A pair of these carries the tooling of an air slide, and their stiffness keeps it level. Each runs in two dry plain bushings, 25.4 mm long and flush with the ends of a 165.1 mm body. Bushings come in inch sizes and will follow your diameter. At the front, a plate 30.5 mm thick clamps the shaft, whose end is flush with the plate's face.

Measured from the body's front, the plate's back stands 45 mm out when extended and 25.4 mm less when retracted; users clamp a stop collar in that gap. A later version goes 25.4 mm further out and must use the same shaft, still filling the rear bushing.

Worst load per shaft in the present version: 142 N across it, 50 mm ahead of the plate's face. Bending may move that face by 0.19 mm at most. Dusty, no lubrication. We need 1,200 a year.

Bending sets the diameter. Extended, the plate's face is 88.2 mm and the load 138.2 mm ahead of the front bushing's centre, with 139.7 mm between centres. A 19.05 mm steel shaft (I = 6,465 mm⁴) then moves about 0.11 mm at the face. The next common shafting size down, 15.9 mm, has half the stiffness and moves 0.22 mm, over the limit.

The later version sets the length: 165.1 of body + 70.4 of gap + 30.5 of plate = 266 mm. I take 266.7 mm, which leaves 0.7 mm behind the rear bushing.

Hardened and ground shafting comes with the surface that dry bushings need, so the shop works only its ends. Both ends get a 0.8 mm chamfer to enter the bushings without scraping their lining. There are no flats, grooves or threads, so the collar can grip anywhere.

The model, in FreeCAD:

```python
"""Guide shaft."""

import FreeCAD as App
import Part
from FreeCAD import Vector

SHAFT_D, SHAFT_L, SHAFT_CHAMFER = 19.05, 266.7, 0.8

shaft = Part.makeCylinder(SHAFT_D / 2, SHAFT_L)
rims = [e for e in shaft.Edges if isinstance(e.Curve, Part.Circle)]
shaft = shaft.makeChamfer(SHAFT_CHAMFER, rims)

result = shaft
Part.show(result)
```
